- Insulates and holds the charging strips on the nose of a 48 V truck, which drives up against a dock.
- Datum: the middle of the block's front, x across and z up.
- Two power strips, 180 x 22 x 5, at z ±24, with M6 screws at x ±58. Two pilot strips, 124 x 22 x 5, at z ±55, with screws at x ±25.
- Each screw is live. A thin nut, 3 high and 10 across flats, locks it to the back of its strip; the screw then runs on through the block, and one on each strip takes a cable lug.
- The block sits on a painted steel post, held by two M6 screws at x ±76, z 0. A window in the post leaves at least 5 mm of air round the live nuts and lugs: 144 wide and 78 high behind the power strips, 80 wide and 134 high behind the pilots. Within z ±10 it narrows to 128, which leaves steel for the two screws.
- A 12 mm sensor with a 17 mm nut sits beside it at x -82, z 58.
- It shows in a cover window of 236 x 156.
- Docking presses on it many times a day; dust and condensation occur. 150 a year.

The block must insulate, take knocks and stay flat, and 150 a year don't pay for a mould. I mill it from 10 mm acetal plate. Every pocket and groove is on the front, so one set-up is enough.

Round pockets, 13 wide and 3.5 deep, take the lock nuts, so the strips lie flat and 6.5 mm of acetal remains behind. Acetal creeps under a screw head, so the two mounting holes are 8.3 mm and take metal collars that carry the clamping force.

The outline is stepped: 200 wide at the power strips and 134 at the pilots. That leaves the corner free for the sensor and its nut.

Plus and minus lie 26 mm apart. A groove 130 long, 8 wide and 3 deep breaks a film of dirt between them, but stops 25 mm short of the strips' ends. The shortest way is there, at the mounting screws: 5 mm from a strip to the collar's flange, and so 10 mm from plus to minus by way of the metal. At 48 V about 2 mm is enough, even with dirt and damp.

CAD program (build123d, mm):

```python
"""Contact block. The origin is the middle of its back, with x across, y up and z toward the front."""

from typing import NamedTuple
from build123d import *

STRIP = 4
CONTACT_Z, CONTACT_T, COPPER_T = 750, 10, 5
NUT_POCKET = (13, 3.5)
CONTACT_GROOVE = (130, 8, 3)
LONG_STRIP, SHORT_STRIP, STRIP_W = (180, 58, 24), (124, 25, 55), 22  # length, screws from the middle, height from the middle
CLEARANCE = {3: 3.4, 4: 4.5, 5: 5.5, 6: 6.6, 8: 9, 10: 11, 12: 13.5, 16: 17.5}
COLLAR_HOLE = 8.3
COLLAR_T = 1
DOME = "ISO7380"
SUNK = "ISO10642"
SIDES = (1, -1)
HANGING = (Align.CENTER, Align.CENTER, Align.MAX)


class Screws(NamedTuple):
    """Like screws of one joint. Each place is the face under the head, with the shank toward -z."""

    name: str
    standard: str
    d: int
    length: int
    places: list


def level(z):
    return Plane.XY.offset(z)


def across(y):
    return Plane.XZ.offset(-y)


CONTACT = across(STRIP).location * Pos(0, CONTACT_Z)
LONG_STRIPS, SHORT_STRIPS = ([CONTACT * Pos(0, s * size[2], CONTACT_T) for s in SIDES] for size in (LONG_STRIP, SHORT_STRIP))
CONTACT_SCREWS = Screws("Contact screw", DOME, 6, 20, [CONTACT * Pos(s * 76, 0, CONTACT_T + COLLAR_T) for s in SIDES])
STRIP_SCREWS = Screws("Strip screw", SUNK, 6, 30, [strip * Pos(s * size[1], 0, COPPER_T) for strips, size in ((LONG_STRIPS, LONG_STRIP), (SHORT_STRIPS, SHORT_STRIP)) for strip in strips for s in SIDES])


def profile(*corners):
    """A closed outline; a third number rounds that corner."""
    with BuildSketch() as sketch:
        Polygon(*[corner[:2] for corner in corners], align=None)
        for corner in corners:
            if len(corner) > 2:
                fillet(sketch.vertices().sort_by_distance((*corner[:2], 0))[0], corner[2])
    return sketch.sketch


def symmetric(*right_half):
    return profile(*right_half, *[(-corner[0], *corner[1:]) for corner in reversed(right_half)])


def drill(places, d, depth):
    with Locations(*places):
        Cylinder(d / 2, depth, align=HANGING, mode=Mode.SUBTRACT)


def contact_outline():
    long_x, short_x = LONG_STRIP[0] / 2 + 10, SHORT_STRIP[0] / 2 + 5
    long_y, short_y = LONG_STRIP[2] + STRIP_W / 2 + 7, SHORT_STRIP[2] + STRIP_W / 2 + 3
    return symmetric((short_x, -short_y, 3), (short_x, -long_y, 6), (long_x, -long_y, 3), (long_x, long_y, 3), (short_x, long_y, 6), (short_x, short_y, 3))


with BuildPart() as part:
    with BuildSketch():
        add(contact_outline())
    extrude(amount=CONTACT_T)
    with BuildSketch(level(CONTACT_T)):  # lengthens the creepage path between plus and minus, though not at the mounting screws
        SlotOverall(*CONTACT_GROOVE[:2])
    extrude(amount=-CONTACT_GROOVE[2], mode=Mode.SUBTRACT)
    for screws, d in ((CONTACT_SCREWS, COLLAR_HOLE), (STRIP_SCREWS, CLEARANCE[STRIP_SCREWS.d])):
        drill([CONTACT.inverse() * place for place in screws.places], d, screws.length)
    drill([CONTACT.inverse() * place * Pos(0, 0, -COPPER_T) for place in STRIP_SCREWS.places], *NUT_POCKET)

result = part.part
```
